A wide cabinet door is stopped at 100° by a flat slotted stay. This part, on the door's inner face, holds the stay's end. The stay is 3 mm thick and 14 mm wide with a round end, lies level, and turns on a 5 mm shoulder screw with an M4 thread. That screw's axis is upright and 8.6 mm from the door's inner face. If someone pushes the open door with 50 N at its free edge, 607 mm from the hinge, the stay acts on a lever of 82 mm and pulls with 370 N, of which 300 N is straight away from the door. The door is 1.9 mm painted steel, and its bottom rim, folded inward by 18 mm, runs 10 mm below the stay. One per cabinet, 150 a year.

The pull is mostly away from the door, so I want a long welded edge and little overhang. A level plate, 30 mm wide and 17 deep, is welded to the door along its 30 mm side, with the screw 8.6 mm out. The weld has to go on top, as the door's rim leaves only 6.7 mm under the plate. There the stay's round end passes 8.6 - 7 = 1.6 mm from the door, and would ride on a 2 mm bead. So the weld is two 9 mm runs, one from each end, and the middle 12 mm stays bare.

It is laser-cut from 3.42 mm DC01, which welds to the door and gives the M4 nearly five turns of thread. The shoulder screw then needs no nut underneath.

The stay lies on top, so its pull acts about 3.2 mm above the middle of the plate. That bends it by 300 x 3.2 = 960 N mm, and over the 18 mm that are welded 960 / (18 x 3.42² / 6) = 27 MPa, which is low. The door's thinner sheet at the weld will give first, and takes the pull through the two 9 mm runs, which the 30 mm width keeps 12 mm apart.

The two free corners are rounded to 4 mm, since hands reach past them into the cabinet.

The part in build123d (millimetres):

```python
"""Stay tab. The origin is on the screw's axis, in the plate's upper face; the door's inner face lies at y = -8.6."""

from functools import cache
from build123d import *

UP = (0, 0, 1)
RIGHT = (1, 0, 0)
BACK = (0, 1, 0)
HANG = (Align.CENTER, Align.CENTER, Align.MAX)
CUT = Mode.SUBTRACT


def both(v, about=0):
    return (about - v, about + v)


GA14 = 1.9
GA10 = 3.42
DOOR_SHEET = GA14
DOOR_PIVOT = 10.5
STAY_TAB = (30, 17)


def at(points, way=UP, across=None):
    """Places at the points, with their z along way."""
    return [Location(Plane(p, across or (RIGHT if abs(way[0]) < 0.9 else BACK), way)) for p in points]


def block(xs, ys, zs, mode=Mode.ADD):
    with Locations((min(xs), min(ys), min(zs))):
        Box(*(max(v) - min(v) for v in (xs, ys, zs)), align=(Align.MIN,) * 3, mode=mode)


def drill(points, way, d, depth, lead=0):
    """Holes whose mouths lie at the points and look along way; lead is a chamfer of the mouth."""
    with Locations(*at(points, way)):
        Cylinder(d / 2, depth, align=HANG, mode=CUT)
        if lead:
            Cone(d / 2, d / 2 + lead, lead, align=HANG, mode=CUT)


@cache
def make_stay_tab():
    with BuildPart() as tab:
        block(both(STAY_TAB[0] / 2), (DOOR_SHEET - DOOR_PIVOT, DOOR_SHEET - DOOR_PIVOT + STAY_TAB[1]), (-GA10, 0))
        fillet(tab.edges().filter_by(Axis.Z).group_by(Axis.Y)[-1], 4)
        drill([(0, 0, 0)], UP, 4, GA10)
    return tab.part


result = make_stay_tab()
```
